Insulate the roof of a glass furnace. The chamber is at 700 C; cables run just above the steel casing. The whole roof is raised by 500 for cleaning.

The casing is 4,290 x 1,776 inside, with bends of radius 5 along its two long edges. An air header hangs 252 below its inner face.

Passing through (along; across, from the middle):

- heater lead tubes, 22: ±1,896; ±139, ±304, ±469, ±634, -26
- heater hangers M10: ±560, ±1,680; ±445
- thermocouples, 8: 0; ±610, -50
- air riser, 21.3: -1,965; +45
- vent, 100: +1,000; 0
- anchors M8 with bearing plates of 70: ±360, ±1,080, ±1,800; ±290
- anchors M8 of the walls below: 0, ±1,500; ±850.5, and ±2,085; ±400

Quantity: 20 a year.

Everything here hangs overhead and goes up with the roof, so weight counts as much as insulation. Ceramic fibre board is lighter than insulating brick and holds heat better. It also needs no arch: the anchors' plates simply bear it from below.

The header leaves 252, and the lining takes 250 of it. With an assumed conductivity of 0.15 W/mK, about 0.15 x 650 / 0.25 = 390 W/m2 gets through. Half the thickness would let through twice that, under the cables.

Boards are cemented in layers with staggered joints, so no joint runs straight from the chamber to the casing. Their upper long edges are bevelled by 5 to clear the casing's bends; otherwise the slab would ride on them and not lie flat.

The holes are drilled afterwards. Lead tubes have 24 and thermocouples 10, so that they slide in. Hangers have 11 and anchors 9. Riser and vent fit within 0.2, since hot air would escape round them. None of this needs tooling, which suits 20 a year.

CAD program (build123d, mm):

```python
"""Roof lining."""

import math
from build123d import *

CLEAR = {4: 4.5, 6: 6.6, 8: 9, 10: 11, 12: 13}  # clearance holes by thread
SHELL_HALF = 2150
SHELL_Y = 893
CASING_T = 5
SHELL_END_T = 5
LINING_HALF, LINING_Y = SHELL_HALF - SHELL_END_T, SHELL_Y - CASING_T
CHAMBER_Y = 813
END_WALL = 120
SLAB = 250
SIDE_WALL = LINING_Y - CHAMBER_Y  # 50 of fibre on 25 of microporous board, which hold the heat as 160 of fibre would; drawn as one board
HEATER_PITCH, COIL_D, COIL_WIRE, LEAD_OUT_D = 165, 48, 4, 8  # the lead-out rods have four times the wire's section, and stay cool
LEAD_BUSH_D = 22
COIL_TURNS, COIL_LEAD = 253, 15
COIL_HALF = math.ceil((COIL_TURNS * COIL_LEAD + COIL_WIRE) / 2)
HEATERS_Y = [k * HEATER_PITCH for k in range(-4, 5)]
LEAD_OUTS_X = (LEAD_OUT_D / 2 - COIL_HALF, COIL_HALF - LEAD_OUT_D / 2)
COIL_SLOT = COIL_D + 4
BEARERS_X = (-1680, -560, 560, 1680)
HANGER_Y = 445
HOOK_SIDES = [math.copysign(1, y) for y in HEATERS_Y]
UPPER_LEADS_Y = [y - s * COIL_SLOT / 2 for y, s in zip(HEATERS_Y, HOOK_SIDES)]  # each rod comes down beside its coil, where a torch reaches the seam
ANCHOR_THREAD = 8
ANCHOR_PITCH = 720
ROOF_ANCHORS = [((k + 0.5) * ANCHOR_PITCH, y) for k in range(-3, 3) for y in (-290, 290)]  # 280 N each: 6 N/mm2 in the pin, 0.07 under the plate
SIDE_ANCHORS_X, END_ANCHORS_Y = (-1500, 0, 1500), (-400, 400)
WALL_ANCHORS = [place for s in (-1, 1) for place in (*[(x, s * (CHAMBER_Y + SIDE_WALL / 2)) for x in SIDE_ANCHORS_X], *[(s * (LINING_HALF - END_WALL / 2), y) for y in END_ANCHORS_Y])]
HEADER_X = 1965
RISER_AT = (-HEADER_X, 45)
RISER_D = 21.3
PROBES_Y = (-610, -50, 610)
VENT_X = 1000
VENT_D = 100
Z = Vector(0, 0, 1)
SIDES = (-1, 1)
ON_BASE = (Align.CENTER, Align.CENTER, Align.MIN)


def corner_arc(before, corner, after):
    """Start, middle and end of the arc at a corner (u, v, radius); a sharp corner gives its point three times."""
    point, radius = Vector(corner[:2]), corner[2] if len(corner) > 2 else 0
    if not radius:
        return point, point, point
    back, on = (Vector(before[:2]) - point).normalized(), (Vector(after[:2]) - point).normalized()
    half = math.acos(back.dot(on)) / 2
    reach = radius / math.tan(half)
    return point + back * reach, point + (back + on).normalized() * (radius / math.sin(half) - radius), point + on * reach


def outline(corners, plane=Plane.XY):
    """A closed sketch through corners (u, v) or (u, v, radius)."""
    arcs = [corner_arc(corners[k - 1], c, corners[(k + 1) % len(corners)]) for k, c in enumerate(corners)]
    with BuildSketch(plane) as sketch:
        with BuildLine():
            for arc, following in zip(arcs, arcs[1:] + arcs[:1]):
                if arc[0] != arc[2]:
                    ThreePointArc(*arc)
                Line(arc[2], following[0])
        make_face()
    return sketch.sketch


def boss(d, points, way, length, mode=Mode.ADD):
    if points:
        with Locations(*[Plane(point, z_dir=way).location for point in points]):
            Cylinder(d / 2, length, align=ON_BASE, mode=mode)


def drill(d, points, way, depth):
    boss(d, points, way, depth, Mode.SUBTRACT)


def service_holes(z, depth, probe, leads=HEATERS_Y):
    """For the heaters' lead-out rods, thermocouples and the convection riser, through floor or roof; z is the outer face."""
    drill(LEAD_BUSH_D + 2, [(x, y, z) for x in LEAD_OUTS_X for y in leads], -Z, depth)
    drill(probe, [(0, y, z) for y in PROBES_Y], -Z, depth)
    drill(RISER_D + 0.2, [(*RISER_AT, z)], -Z, depth)


def roof_holes(depth, anchor):
    drill(CLEAR[10], [(x, s * HANGER_Y, 0) for x in BEARERS_X for s in SIDES], -Z, depth)
    drill(VENT_D + 0.2, [(VENT_X, 0, 0)], -Z, depth)
    drill(anchor, [(*place, 0) for place in ROOF_ANCHORS + WALL_ANCHORS], -Z, depth)


def lining_slab(thick, leads=HEATERS_Y):
    """Layers of board with staggered joints, drawn as one slab"""
    edge = CASING_T
    extrude(outline([(-LINING_Y, -thick), (-LINING_Y, -edge), (edge - LINING_Y, 0), (LINING_Y - edge, 0), (LINING_Y, -edge), (LINING_Y, -thick)], Plane.YZ), amount=LINING_HALF, both=True)
    service_holes(0, thick, 10, leads)


with BuildPart() as piece:
    lining_slab(SLAB, UPPER_LEADS_Y)
    roof_holes(SLAB, CLEAR[ANCHOR_THREAD])

result = piece.part
```
